At 21,400 rpm this shaft carries the magnet of a small brushless motor and drives a tiny pinion at its upper end. Heights are from its lower end. Two ball bearings, 1.5 x 5 x 2 mm, sit at 0 to 2 mm and 14.7 to 16.7 mm. A bonded magnet ring, 9 mm outside and 3 mm inside, fills 2.5 to 14.1 mm. The pinion, from 17.3 to 19 mm, has a root circle of only 1.7 mm and is bonded on; it must not slip at the stall torque of 0.022 N·m. Its mesh pushes sideways with 22 N at 18.1 mm. The motor reaches about 100 °C inside a sealed case. Yearly need: 1,500.

The pinion's small root circle fixes the weakest place. A 1 mm shaft end leaves about 0.3 mm of steel in the pinion. The 22 N act 0.8 mm beyond the step, which bends the full 1 mm round with 22 x 0.8 / 0.098 = 180 MPa. Hardened 420 stainless bears that easily, even with the drive flat taken off. The flat is 0.1 mm deep and keeps the pinion from turning if its bond weakens.

The shaft is turned from both ends and hardened. Journals, magnet seat, pinion seat and flat are then ground in one holding, because any offset would shake at this speed.

The magnet seat is 2.97 mm across, which leaves 0.03 mm for adhesive. Collars of 2.3 mm on either side of it stop against the bearings' inner rings. The lower one stands 0.1 mm off, as end play for heat. The journals are 1.49 mm, a slip fit, so the small bearings slide on without being pressed.

CAD program (build123d, mm):

```python
"""Rotor shaft. Its lower end, from which the brief counts heights, lies at Z = -19.7."""

from collections import namedtuple
from build123d import *

DECK_Z = -2.4
MOTOR_ROOM_Z = -5
SLIP = 0.01
GLUE_GAP = 0.03
END_PLAY = 0.1
LEAD_IN = 0.2
Bearing = namedtuple("Bearing", "bore outside width seat relief journal")  # outside the relief, a seat's shoulder touches the outer ring only
MOTOR_BEARING = Bearing(1.5, 5, 2, 5 + 2 * SLIP, 4, 1.5 - SLIP)  # 691X, bonded in its seat
MOTOR_PINION_Z = (DECK_Z, -0.7)
ROTOR_BORE = 3
ROTOR_Z = (-17.2, -5.6)
ROTOR_SHOULDER_D = 2.3
ROTOR_TIP_D = 1
ROTOR_FLAT_X = 0.4
PLATE_TOP_Z = -17.7


def half_section(points):
    """A section to revolve, from (diameter, height) points."""
    with BuildSketch(Plane.XZ) as sketch:
        with BuildLine():
            Polyline([(d / 2, z) for d, z in points], close=True)
        make_face()
    return sketch.sketch


d, body, step, tip = MOTOR_BEARING.journal, ROTOR_BORE - GLUE_GAP, ROTOR_SHOULDER_D, ROTOR_TIP_D
foot, shoulder, (stop, top) = PLATE_TOP_Z - MOTOR_BEARING.width, PLATE_TOP_Z + END_PLAY, MOTOR_PINION_Z
with BuildPart() as shaft:
    revolve(half_section([(0, foot), (d - 2 * LEAD_IN, foot), (d, foot + LEAD_IN), (d, shoulder), (step, shoulder), (step, ROTOR_Z[0]), (body, ROTOR_Z[0]),
                          (body, ROTOR_Z[1]), (step, ROTOR_Z[1]), (step, MOTOR_ROOM_Z), (d, MOTOR_ROOM_Z), (d, stop), (tip, stop),
                          (tip, top - LEAD_IN), (tip - 2 * LEAD_IN, top), (0, top)]), Axis.Z)
    with Locations((ROTOR_FLAT_X, 0, stop)):  # the flat drives the pinion
        Box(d, d, top - stop, align=(Align.MIN, Align.CENTER, Align.MIN), mode=Mode.SUBTRACT)

result = shaft.part
```
